It holds a belt drive's shaft and centres the controller on a beam. Positions count inward from the beam's outer face.

- Beam: hole 18 through a 12 mm wall. On its outside lies the controller's 6 mm plate, bore 18, with a seat 26.4 across and 2 deep in the outer face.
- A motor flange clamps on that face; its spigot, 12.94 across, reaches 2 in.
- Two sealed bearings 6 × 13 × 5: one from 31.4 to 36.4, which locates the shaft; one from 2 inward to 3 outward, pushed inward by a wave washer 1 high.
- Shaft 8 across between them.
- From 16 to 28, a runner block comes within 8.6 of the axis.
- A rubber buffer 8 across, centred at 31.75, must meet the housing 9 from the axis.
- The pulley starts at 39.5; the belt pulls 60 N at 46.
- No spray may pass into the controller.
- 240 a year.

Everything is round about one axis, so the housing is turned from 6061-T6 bar in two chuckings.

Outside it is 17.96 mm for the beam's and the plate's bores. Between 12 and 28.5 mm inward it narrows to a 14 mm neck: at full diameter the runner block would hit it, and the neck leaves 1.6 mm. The wall there is 2 mm, and the inner bearing's 81 N bends it with only 9 MPa (81 N × 22 mm / 199 mm³). The nose beyond is full size again, so the buffer meets it at 9 mm.

Both bearing seats are 13.01 mm, a sliding fit, since the rings are pressed on the shaft. A circlip fixes the inner bearing. The outer one floats with 0.4 mm of play behind it, so heat cannot jam the pair.

A collar 26 mm across and 2 mm thick fills the plate's seat, where the motor flange clamps it. An O-ring in a groove inside the plate's bore keeps spray from passing round the housing; along the shaft, the bearings' own seals keep it out.

CAD program (CadQuery, mm):

```python
"""Bearing housing. A sliding seat (H7) at each end for a sealed 686: a circlip locates the pulley's bearing, the motor's floats. It pilots the controller in the beam. X is 0 at the beam's outer face and runs outward, so positions inward are negative"""

import cadquery as cq

CHAMFER = 0.5  # on the outside's two leading edges and the outer bearing's seat
RAIL_SEAT = -12
BLOCK_H = 16
CARRIAGE_X = RAIL_SEAT - BLOCK_H
BEARING_OD = 13
BEARING_W = 5
NOSE_D, NOSE_X, NOSE_LIP, NOSE_BORE, COLLAR_D, COLLAR_T = 18, -38.5, 1, 10, 26, 2
NECK_D, NECK_X = 14, CARRIAGE_X - 0.5  # the runner block passes close to the housing
CLIP_GROOVE_W = 1.1
CLIP_GROOVE_D = 13.6
END_PLAY = 0.4
WAVE_WASHER_H = 1
RING_GROOVE_X, RING_GROOVE_W, RING_GROOVE_D = 0.7, 2.15, 15.6  # for an O-ring 15 x 1.5
SPIGOT_CHAMFER = 0.3
BASE_T = 6


def turned(points):
    """A half section, points (along the axis, radius), revolved about X."""
    return cq.Workplane("XY").polyline(points).close().revolve(360, (0, 0, 0), (1, 0, 0))


BEARING_XS = (NOSE_X + NOSE_LIP + CLIP_GROOVE_W, BASE_T - COLLAR_T - WAVE_WASHER_H - BEARING_W)
SHOULDER_XS = (BEARING_XS[0] + BEARING_W, BEARING_XS[1])
NOSE_FIT_D = NOSE_D - 0.04
SEAT_D = BEARING_OD + 0.01

nose, neck, seat, bore, c = NOSE_FIT_D / 2, NECK_D / 2, SEAT_D / 2, NOSE_BORE / 2, CHAMFER
x0, x1, clip_x, floating_x = RING_GROOVE_X, RING_GROOVE_X + RING_GROOVE_W, NOSE_X + NOSE_LIP, SHOULDER_XS[1] - END_PLAY
housing = turned([(NOSE_X, seat + SPIGOT_CHAMFER), (NOSE_X, nose - c), (NOSE_X + c, nose), (NECK_X, nose), (NECK_X, neck), (RAIL_SEAT, neck), (RAIL_SEAT, nose - c), (RAIL_SEAT + c, nose),
                  (x0, nose), (x0, RING_GROOVE_D / 2), (x1, RING_GROOVE_D / 2), (x1, nose), (BASE_T - COLLAR_T, nose), (BASE_T - COLLAR_T, COLLAR_D / 2),
                  (BASE_T, COLLAR_D / 2), (BASE_T, seat + c), (BASE_T - c, seat), (floating_x, seat), (floating_x, bore), (SHOULDER_XS[0], bore), (SHOULDER_XS[0], seat),
                  (BEARING_XS[0], seat), (BEARING_XS[0], CLIP_GROOVE_D / 2), (clip_x, CLIP_GROOVE_D / 2), (clip_x, seat), (NOSE_X + SPIGOT_CHAMFER, seat)])

result = housing
```
